Three lamps at the back of each drive column must show at the front of the enclosure. The only way through is the gap between two sheet walls, 1.4 mm wide, or 2.1 mm at the last column. With y from the walls' front edge and z from the box's underside:

- Lamps: z 19.1, 47.5 and 75.9, on a board whose face is at y 177. Keep 1.5 mm free before them.
- Floor at z 1, roof at z 87.
- The walls are 0.8 mm thick and end at y 173, except for tabs to the board at z 10.6 to 20.6 and 67.4 to 77.4. Only the outer wall of the last gap differs: it is the box's 1 mm side, and runs on past the board.
- Lever hooks cross the gap up to y 13, within 4.5 mm of z 1.4, 29.8, 58.2 and 86.6. In the last gap, 8 mm nuts stand at y 20, z 10.1, 38.5 and 66.9.

The pipes go in from the rear before the board, and nothing may work loose. Four columns to a box make 16,000 sets a year, in air up to 40 °C.

Three loose strips would be awkward to place, so one moulding carries all three pipes as a ladder. It is clear polycarbonate from a polished mould, 1.2 mm thick, which leaves 0.1 mm a side in the narrow gap.

Each pipe is 6 mm high and runs from the front edge to 1.7 mm short of the board. Three upright ties stand between floor and roof, all behind y 43, clear of lever hooks and nuts. They end 0.6 mm under the roof, which leaves room for the stub of the gate on the middle tie.

Two hooks reach 0.7 mm behind the wall's rear edge, and the board then shuts them in. In the 2.1 mm gap the ladder could shift 0.8 mm and the hooks would let go. A 0.6 mm spur on the back of each hook cuts that to 0.2 mm.

CAD program (CadQuery, mm):

```python
"""Light pipes. The three light pipes of a column, tied to a ladder that lies between two walls."""

import cadquery as cq

HEIGHT = 88
T, THIN = 1, 0.8  # shell sheet; cage and rear sheet
ROOF = HEIGHT - T
GAP = 1.4
ROW = 28.4
FLOAT = 0.3  # a plugged tray can sink so far to its guides
ROWS = [T + THIN + FLOAT + k * ROW for k in range(3)]
CAGE_DEPTH = 173
BACKPLANE_Y = 177
PIPE_Z, PIPE_HIGH, PIPE_END = 17, 6, BACKPLANE_Y - 1.7
PIPE_GATE = 0.6  # between the ties and the roof, for the stub of the gate
PIPE_SPUR = 0.6  # on the back of each hook: beside the base's wall, where the gap is wider, it keeps the hook caught


def block(x, y, z):
    """A box between pairs of coordinates."""
    return (
        cq.Workplane("XY", origin=(x[0], y[0], z[0]))
        .box(x[1] - x[0], y[1] - y[0], z[1] - z[0], centered=False)
    )


thick = GAP - 0.2
ladder = cq.Workplane("XY")
for z in ROWS:
    ladder = ladder.union(
        block((0, thick), (0, PIPE_END), (z + PIPE_Z - PIPE_HIGH / 2, z + PIPE_Z + PIPE_HIGH / 2))
    )
for y, wide in ((45, 4), (PIPE_END / 2, 10), (150, 4)):  # ties from floor to roof
    ladder = ladder.union(block((0, thick), (y - wide / 2, y + wide / 2), (T + 0.15, ROOF - PIPE_GATE)))
ladder = ladder.union(
    block((0, thick), (CAGE_DEPTH - 6, CAGE_DEPTH + 0.15), (ROWS[0] + PIPE_Z, ROWS[2] + PIPE_Z))
)
for z in ROWS[1:]:  # hooks between the wall's rear edge and the backplane
    ladder = ladder.union(block((-THIN, thick), (CAGE_DEPTH + 0.15, BACKPLANE_Y - 0.15), (z - 3, z + 3)))
    ladder = ladder.union(
        block((thick, thick + PIPE_SPUR), (CAGE_DEPTH + 1, BACKPLANE_Y - 1), (z - 2, z + 2))
    )

result = ladder
```
